At the closed end of an electrolyser stack a live plate, 115 mm square with 13 mm corners and a tab 20 mm wide that runs out 18 mm from one side, is pressed toward a steel end plate 118 mm square, and this part keeps the two apart at up to 48 V in a damp cabinet, with the stack at up to 75 °C. The clamp of 10 kN passes through it, about 8.7 kN over the middle 67.6 mm square and the rest under the cells' gaskets round that, and eight insulating tubes of 10 mm outside diameter, centred on the corners and mid-sides of a 92 mm square about the same centre, pass through and must locate it. No water or gas crosses here, and 1,000 pieces are needed a year.

With no port to seal, a plain sheet does the job. I take 1.5 mm silicone: it keeps its insulation when damp and warm, and it evens out the clamp pressure of 8,700 / 4,570 = 1.9 MPa between two metal faces.

A steel-rule die cuts outline and holes in one stroke and costs little, which suits 1,000 a year. It wants webs of 3 mm or more; the narrowest here, outside the corner holes, is 6.1 mm.

The sheet is 116 mm square with 13.5 mm corners. It therefore stands 0.5 mm beyond the live plate, which lengthens the path over its edge, and still lies 1 mm inside the steel. Only the tab runs out over the sheet's edge: there a film of water has 1.5 mm to cross to the steel, the sheet's thickness, instead of 2 mm. Through dry air 48 V cannot jump that. In the damp, IEC 60664-1 asks for 1.5 mm over silicone at 50 V (pollution degree 3, material group I), so it just passes: the sheet may come thicker than 1.5 mm, but not thinner. Holes of 10.5 mm leave 0.25 mm a side round the tubes, so the sheet's own shift takes at most half of its 0.5 mm overhang.

The part in OpenSCAD (millimetres):

```openscad
// Rear insulator.

$fn = 96;

BOLT_PITCH = 46;
SLEEVE_HOLE = 10.5;
CORNERS = [for (p = [[1, 1], [-1, 1], [-1, -1], [1, -1]]) p * BOLT_PITCH];
SIDES = [for (p = [[0, 1], [-1, 0], [0, -1], [1, 0]]) p * BOLT_PITCH];
BOLTS = concat(CORNERS, SIDES);
INSULATOR = 116;  // it overhangs the live plate, except at the tab
INSULATOR_R = 13.5;
REAR_INSULATOR_T = 1.5;

// A rounded square with the bolt holes.
module layer_sketch(side, radius, bolt_hole = SLEEVE_HOLE) {
    difference() {
        offset(r = radius)
            square(side - 2 * radius, center = true);
        for (p = BOLTS)
            translate(p)
                circle(d = bolt_hole);
    }
}

linear_extrude(height = REAR_INSULATOR_T)
    layer_sketch(INSULATOR, INSULATOR_R);
```
